Two sheet sides enclose the pump of a laboratory robot. Their rear edges must be held against a column, yet slide out sideways once the two screws near each one's front are removed. Three of these parts hold them, one above another.

Measured from the column's front face, on the axis of an M4 thread:

- The column's face is a thin sheet with a 4.5 mm hole, and this part has to clamp it.
- An M4 button-head screw, 12 mm long with a 7.6 mm head, comes from the front.
- A painted sheet 1.5 mm thick arrives from the left and another from the right. Each lies on the face and stops 4 mm from the axis.
- The sheets are pushed in blind and must find their way.
- The only load is a hand pulling at a sheet.
- 300 a year.

The job needs a neck that clamps and a head that overhangs, which is a simple turned piece from 6061 bar.

The neck is 7 mm across. That covers the 4.5 mm hole in the column's sheet and leaves 0.5 mm to each sliding edge. It is 1.8 mm long: 0.3 mm more than the sliding sheet, so paint does not jam it and it does not rattle much.

The head is 16 mm across and 2 mm thick. Its underside has a 1 mm chamfer at the rim, which leads a sheet in when nobody can see it. Inside the chamfer, 3 mm of flat still overlaps the sheet's edge. The 4.5 mm bore runs straight through, and the screw's head bears on the flat front, so the full clamping force goes down the neck into the column.

CAD program (CadQuery, mm):

```python
"""Keeper. Its neck clamps the column's face; the pump's sides slide under its head. Origin: the neck's end."""

import cadquery as cq

CLEAR = {2: 2.4, 2.5: 2.9, 3: 3.4, 4: 4.5, 5: 5.5, 6: 6.6}  # ISO 273 clearance holes
KEEPER_D, KEEPER_NECK, KEEPER_T, KEEPER_GAP = 16, 7, 2, 1.8  # the pump's sides slide under them

top = KEEPER_GAP + KEEPER_T
keeper = (
    cq.Workplane("XZ")
    .polyline([
        (CLEAR[4] / 2, 0),
        (KEEPER_NECK / 2, 0),
        (KEEPER_NECK / 2, KEEPER_GAP),
        (KEEPER_D / 2 - 1, KEEPER_GAP),
        (KEEPER_D / 2, KEEPER_GAP + 1),
        (KEEPER_D / 2, top),
        (CLEAR[4] / 2, top),
    ])
    .close()
    .revolve(360, (0, 0, 0), (0, 1, 0))
)

result = keeper
```
